This piece holds the fixed end of a 12 mm ball screw, 150 times a year. Measure from the screw's axis, and along it from the screw's shoulder (z 0) toward the motor.

- Bearings: a matched angular contact pair, 22 mm outside, from z 0 to 14. Only the outer rings, outside 18 mm diameter, may be touched.
- A clamp plate with a 22 mm spigot, 2.4 mm long, presses the rings from the motor's side. Its four M3 screws stand at (±10, ±10) and enter 5.6 mm.
- The base's pad lies 14 mm below the axis. It has M4 threads at x ±19.5, z -2 and 12, and 3 mm dowels at x ±19.5, z 5.
- A carriage passes 1 mm above the axis, with a slot 34 mm wide over the screw. A fixed cover lies 15.9 mm above the axis.

Thrust is 500 N either way, and 1.1 kN in a crash. Dry room.

The bearing seat has to stay square and in line with the screw, so block and foot are one piece of 6061, with seat and foot milled in one holding.

The 22 mm seat is 16 mm deep from the motor's side and ends at an 18 mm throat. That leaves a 2 mm shoulder which touches only the outer ring. The pair fills 14 mm. The clamp's spigot takes the rest and keeps its plate 0.4 mm off the block, so its screws squeeze the rings and not the block.

The upper part is 30 mm wide, 2 mm clear of the slot on each side, and ends 15 mm above the axis, under the cover. Walls beside and above the seat are 4 mm. The foot spreads to 47 mm and is 9 mm high, so the M4 heads end 1 mm below the axis and the carriage clears them by 2 mm.

A crash tips the block by 1.1 kN x 14 mm = 15 Nm. Over the 18 mm from the foot's edge to the far screws, that is about 430 N a screw, which an M4 holds easily.

The part in CadQuery (millimetres):

```python
"""Bearing block."""

import cadquery as cq

PITCH = {2.5: 0.45, 3: 0.5, 4: 0.7, 5: 0.8, 6: 1, 12: 1.5}
CLEARANCE = {2.5: 2.9, 3: 3.4, 4: 4.5, 5: 5.5, 6: 6.6}
RUN_OUT = 2.5  # pitches drilled past a blind thread
LEAD_IN = 0.5
DOWEL_SLIP = 0.02
AXIS_H = 22
SIDES = (-1, 1)
PAD_H = 8
THRUST_BEARING = (8, 22, 7)
SUPPORT_W, SUPPORT_TOP, SUPPORT_FOOT_W, SUPPORT_FOOT_H, SUPPORT_Z, SUPPORT_THROAT = 30, 15, 47, 9, (-6, 16), 18
SUPPORT_SCREWS = [(s * 19.5, z) for s in SIDES for z in (-2, 12)]
SUPPORT_DOWELS = [(s * 19.5, 5) for s in SIDES]
CLAMP_TAP = 7
CLAMP_SCREWS = [(s * 10, t * 10) for s in SIDES for t in SIDES]
CENTRE = [(0, 0)]


def symmetric(half):
    """The corners of an outline, from those of its right half."""
    return half + [(-x, y) for x, y in reversed(half) if x]


(z0, z1), foot = SUPPORT_Z, PAD_H - AXIS_H
block = (
    cq.Workplane("XY", origin=(0, 0, z0))
    .polyline(symmetric([(SUPPORT_FOOT_W / 2, foot), (SUPPORT_FOOT_W / 2, foot + SUPPORT_FOOT_H),
                         (SUPPORT_W / 2, foot + SUPPORT_FOOT_H), (SUPPORT_W / 2, SUPPORT_TOP)]))
    .close()
    .extrude(z1 - z0)
)

# bearing seat with its lead-in, and the throat behind it
block = (
    block.copyWorkplane(cq.Workplane("XY", origin=(0, 0, z1)))
    .pushPoints(CENTRE)
    .cboreHole(SUPPORT_THROAT, THRUST_BEARING[1], z1)
    .faces(">Z").edges("%CIRCLE")
    .chamfer(LEAD_IN)
)

# blind clamp threads
block = (
    block.copyWorkplane(cq.Workplane("XY", origin=(0, 0, z1)))
    .pushPoints(CLAMP_SCREWS)
    .hole(3, CLAMP_TAP)
    .pushPoints(CLAMP_SCREWS)
    .hole(3 - PITCH[3], CLAMP_TAP + RUN_OUT * PITCH[3])
)

# screws and dowels through the foot
block = (
    block.copyWorkplane(cq.Workplane("XZ", origin=(0, foot, 0)))
    .pushPoints(SUPPORT_SCREWS)
    .hole(CLEARANCE[4], SUPPORT_FOOT_H)
    .pushPoints(SUPPORT_DOWELS)
    .hole(3 + DOWEL_SLIP, SUPPORT_FOOT_H)
)

result = block
```
